In a mopping robot, the left drive wheel throws water forward, towards the main circuit board. This guard stops it and carries the switch that senses a dropped wheel. Datum: robot's centre on the floor; x outward to the left, y forward, z up, mm.

- Tyre: radius 31.5, 18 wide, centre (93, −2.84, 31.5); keep 1.5 clear.
- Board: out to x 84, y 31 to 80, z 53 to 55.
- Wheel well: rim at z 47, with a peg 1.8 across at (79, 33) and a boss for a 2.2 screw at (80, 69.3).
- Slot in the well's wall at x 79, y 12 to 22.3, open above z 24: to be shut.
- Deck above: underside at z 63.5.
- Switch: underside at z 48.5, two 2 mm holes 6.5 apart along x, their middle at (102.5, 35.75); body from y 34.25 to 40.75. The deck holds it down.
- Outside x 103 the wheel's arm passes below the rim, up to z 46 at y 26.5, and its horn rises above the rim and sweeps y 41.8 and beyond; its spring runs aft outside x 113.
- The horn's stop hangs from the deck: x 109.6 to 112, from y 29 forward, down to z 49.5.

100,000 are needed a year.

Spray comes off the tread towards the board, so the main feature is an upright wall between them. It is 1.8 mm thick, stands at y 26.5 and rises to z 63.2, 0.3 mm below the deck. Its lower edge stays 1.7 mm from the tread.

The wall grows from a plate 1.5 mm thick that lies on the well's rim and puts the switch at its height. A skirt hangs from the same piece down to z 24.2 and shuts the slot in the well.

The plate reaches out to x 110.5 under the switch but ends at y 41, just behind the horn's sweep. Further forward it stops at x 102.3.

Two pegs of 1.94 mm locate the switch; nothing need clip it, since the deck keeps it down. The chassis peg and one screw fix the guard against turning. Injection-moulded ABS suits the light load, and wall, pegs and skirt all draw along z.

The part in build123d (millimetres):

```python
"""Left mudguard. Here x runs to the robot's right, so the guard lies at negative x; y, z and the origin are the brief's."""

import math
from functools import cache
from build123d import *

HEIGHT = 70
SKIN = 2.5
THIN = 1.5
DRAFT = 0.6
GAP = 0.2
DECK = 66
CEILING = DECK - SKIN
WALL_TOP = CEILING - 0.1  # tall walls of the chassis
CLEAR_S = 2.4
BOSS_S = 4.8
PIN_D = 2
ARM_X = 103
SADDLE_X = 79
SADDLE_T = 2.6
WELL = [(56.3, 23.3, 7), (80.3, 23.3), (80.3, -36), (105.4, -36), (105.4, -22.5), (123.2, -22.5), (123.2, 58.5), (116, 67.2), (56.3, 67.2, 7)]
WELL_LOW = 47
DROP_SWITCH = (102.5, 35.75, WELL_LOW + THIN)
GUARD_Y, GUARD_END, GUARD_PIN, GUARD_SCREW = 26.5, 110.5, (SADDLE_X, 33), (SADDLE_X + 1, 69.3)  # mudguard: its wall, outer end, pin and screw
SWITCH_PITCH = 6.5
CLIFF_TOP = 23


def tan(a):
    return math.tan(math.radians(a))


def rect(x0, x1, y0, y1, r=0):
    return [(x0, y0, r), (x1, y0, r), (x1, y1, r), (x0, y1, r)]


def outline(corners, grow=0):
    """A face through corners (x, y) or (x, y, radius), with its sides moved outward by grow."""
    if sum(a[0] * b[1] - b[0] * a[1] for a, b in zip(corners, corners[1:] + corners[:1])) < 0:
        corners = corners[::-1]
    spots, bends = [Vector(c[0], c[1]) for c in corners], []
    for k, corner in enumerate(corners):
        come, go = (spots[k] - spots[k - 1]).normalized(), (spots[(k + 1) % len(spots)] - spots[k]).normalized()
        turn = math.atan2(come.cross(go).Z, come.dot(go))
        out = Vector(come.Y + go.Y, -come.X - go.X).normalized()
        tip = spots[k] + out * grow / math.cos(turn / 2)
        r = corner[2] + grow * math.copysign(1, turn) if len(corner) > 2 and corner[2] else 0
        reach = r * abs(math.tan(turn / 2))
        bends.append([tip - come * reach, tip - out * math.copysign(r / math.cos(turn / 2) - r, turn), tip + go * reach] if r > 0.1 else [tip])
    edges = []
    for bend, after in zip(bends, bends[1:] + bends[:1]):
        if len(bend) == 3:
            edges.append(Edge.make_three_point_arc(*bend))
        if (after[0] - bend[-1]).length > 1e-6:
            edges.append(Edge.make_line(bend[-1], after[0]))
    return Face(Wire(edges))


def prism(shape, z0, z1, taper=DRAFT, grow=0):
    """An outline or a sketch extruded from z0 to z1; it narrows by taper on the way, or widens if that is negative."""
    with BuildPart() as feature:
        face = outline(shape, grow) if isinstance(shape, list) else shape
        extrude(Pos(0, 0, z0) * face, abs(z1 - z0), dir=(0, 0, z1 - z0))
        if taper:
            draft(feature.faces().filter_by(lambda f: abs(f.normal_at().Z) < 0.01), Plane((0, 0, z0), z_dir=(0, 0, z1 - z0)), taper)
    return feature.solid()


def post(x, y, d, z0, z1, taper=DRAFT):
    """A boss or a core pin, d across at z0."""
    base, h = Plane((x, y, z0), z_dir=(0, 0, z1 - z0)), abs(z1 - z0)
    return Solid.make_cone(d / 2, d / 2 - h * tan(taper), h, base) if taper else Solid.make_cylinder(d / 2, h, base)


def hole(x, y, d, z0, z1):
    return post(x, y, d, z0, z1, 0)


def rib(path, thick):
    """The outline of a rib along a path."""
    spots, sides = [Vector(*p) for p in path], ([], [])
    for k, spot in enumerate(spots):
        come = (spots[max(k, 1)] - spots[max(k, 1) - 1]).normalized()
        go = (spots[k + 1] - spot).normalized() if k + 1 < len(spots) else come
        out = Vector(come.Y + go.Y, -come.X - go.X) * (thick / 2 / (1 + come.dot(go)))
        sides[0].append(tuple(spot + out)[:2])
        sides[1].append(tuple(spot - out)[:2])
    return sides[0] + sides[1][::-1]


WELL_CUTS = [(rect(50, 132, GUARD_Y, 77), WELL_LOW), (rect(113, 131, 29, 76), CLIFF_TOP), (rect(68.5, 82, 12, 27), CLIFF_TOP + 1)]


@cache
def make_right_mudguard():
    """Keeps the tyre's spray off the main board, and carries the drop switch. Its skirt shuts the slot in the well's wall. Drawn for the right side, and mirrored below."""
    x, y, top = DROP_SWITCH
    inner, wall, gap = SADDLE_X - SADDLE_T / 2, 1.8, (WELL_CUTS[2][0][0][1] + 0.3, WELL[0][1] - 1.2)
    plate = [(inner, GUARD_Y), (GUARD_END, GUARD_Y), (GUARD_END, y + 5.2, 1), (ARM_X - 0.7, y + 5.2), (ARM_X - 0.7, GUARD_SCREW[1] + 1, 1), (inner, GUARD_SCREW[1] + 1)]
    with BuildPart() as guard:
        add([prism(plate, WELL_LOW, top, 0), hole(*GUARD_SCREW, BOSS_S + 1.2, WELL_LOW, top), hole(*GUARD_PIN, 4.4, WELL_LOW, top)])
        add(prism(rib([(SADDLE_X, gap[0]), (SADDLE_X, GUARD_Y + wall / 2), (GUARD_END, GUARD_Y + wall / 2)], wall), WELL_LOW, WALL_TOP - GAP))
        add(prism(rect(SADDLE_X - wall / 2, SADDLE_X + wall / 2, *gap), WELL_LOW, WELL_CUTS[2][1] + GAP))
        add([post(x + s * SWITCH_PITCH / 2, y, PIN_D - 0.06, top, top + 5, 0) for s in (1, -1)])
        add([hole(*GUARD_SCREW, CLEAR_S, 0, HEIGHT), hole(*GUARD_PIN, 1.9, 0, HEIGHT)], mode=Mode.SUBTRACT)
    return guard.part


with BuildPart() as guard:
    add(make_right_mudguard().mirror(Plane.YZ))

result = guard.part
```
